The last pinion of a 2.94 N m servo turns freely on a fixed, hardened 3 mm pin and drives the output wheel, which has 33 teeth of module 0.7, 20 degrees, shift −0.3, on an axis 15.75 mm away. Counting down from the thrust face above it, a steel wheel with a 6.8 mm bore fills 0.1 to 3.1 and must be joined to this piece, the output wheel's teeth lie between 3.9 and 9.4, and another gear on the same pin begins at 8.9. Stall brings 1.15 N m through that wheel; it runs greased at under 300 rpm, and 5,000 are wanted each year.

Teeth come first: 15.75 mm at module 0.7 makes 45, so 12 fall to the pinion. Twelve need a shift of just under 0.3 to escape undercut, and the +0.3 that suits the wheel covers it.

Stall puts 255 N on the teeth. They run from 3.1 to 8.8, as far as the gear below allows with 0.1 mm of play, and 4.9 mm of that meshes. The roots see about 220 MPa, so it is 16MnCr5, hobbed, case-hardened and ground.

Cut in one piece with its wheel, the pinion would leave the hob no run-out. It ends instead in a plain spigot, 6.83 mm across and 3 long, pressed into the wheel's 6.8 bore. The spigot stays just under the 7.07 root circle, so the ends of the teeth form the shoulder. The bore is 3.03, for a greased running fit on the pin.

The part in CadQuery (millimetres):

```python
"""Third pinion, drawn upside down: z = 0 is the spigot's end, 0.1 below the thrust face, and +z points down the pin."""

import math
import cadquery as cq


class Teeth:
    def __init__(self, module, count, shift, thinned, pressure_angle=20):
        self.module = module
        self.count = count
        self.shift = shift
        self.thinned = thinned
        self.pressure_angle = pressure_angle


SLOW = 0.025
PINION_3 = Teeth(0.7, 12, 0.3, SLOW)
EDGE = 0.15
PRESS = 0.03
PIN_D = 3
PIN_PLAY = 0.03
WHEEL_3_W = 3
PINION_3_W = 5.7
SPIGOT_3_D = 6.8


def polar(radius, degrees):
    return radius * math.cos(math.radians(degrees)), radius * math.sin(math.radians(degrees))


def turned(outline):
    """A round piece, revolved from its half section (r, z)."""
    return cq.Workplane("XZ").polyline(outline).close().revolve(360, (0, 0, 0), (0, 1, 0))


def tip_d(teeth):
    return teeth.module * (teeth.count + 2 + 2 * teeth.shift)


def root_d(teeth):
    return teeth.module * (teeth.count - 2.5 + 2 * teeth.shift)


def base_d(teeth):
    return teeth.module * teeth.count * math.cos(math.radians(teeth.pressure_angle))


def half_tooth(teeth, radius):
    """Half the angle of an involute tooth at that radius, in degrees."""
    def involute(r):
        pressure = math.acos(min(base_d(teeth) / 2 / r, 1))
        return math.tan(pressure) - pressure

    pitch_r = teeth.module * teeth.count / 2
    thick = teeth.module * (math.pi / 2 + 2 * teeth.shift * math.tan(math.radians(teeth.pressure_angle))) - teeth.thinned
    return math.degrees(thick / 2 / pitch_r + involute(pitch_r) - involute(radius))


def tooth_gap(teeth, width, z=0):
    """One gap of a gear, from height z up, centred on +x."""
    root, out = root_d(teeth) / 2, tip_d(teeth) / 2 + 0.15 * teeth.module
    start = max(root, base_d(teeth) / 2)
    radii = [start + (out - start) * k for k in (0, 0.12, 0.35, 0.65, 1)]
    half_gap = [180 / teeth.count - half_tooth(teeth, r) for r in radii]
    lower, upper = [[polar(r, side * a) for r, a in zip(radii, half_gap)] for side in (-1, 1)]

    gap = cq.Workplane("XY", origin=(0, 0, z)).moveTo(*polar(root, -half_gap[0]))
    if start > root:
        gap = gap.lineTo(*lower[0])
    gap = gap.spline(lower[1:], includeCurrent=True).threePointArc((out, 0), upper[-1])
    gap = gap.spline(upper[-2::-1], includeCurrent=True)
    if start > root:
        gap = gap.lineTo(*polar(root, half_gap[0]))
    return gap.threePointArc((root, 0), polar(root, -half_gap[0])).close().extrude(width)


teeth = PINION_3
width = PINION_3_W
spigot_d = SPIGOT_3_D
spigot_l = WHEEL_3_W

bore, spigot, tip, top = (PIN_D + PIN_PLAY) / 2, (spigot_d + PRESS) / 2, tip_d(teeth) / 2, spigot_l + width
gear = turned([(bore, EDGE), (bore + EDGE, 0), (spigot - EDGE, 0), (spigot, EDGE), (spigot, spigot_l), (tip - EDGE, spigot_l), (tip, spigot_l + EDGE),
               (tip, top - EDGE), (tip - EDGE, top), (bore + EDGE, top), (bore, top - EDGE)])

# one tooth points along +x
gap = tooth_gap(teeth, width, spigot_l)
for k in range(teeth.count):
    gear = gear.cut(gap.rotate((0, 0, 0), (0, 0, 1), (k + 0.5) * 360 / teeth.count))

result = gear
```
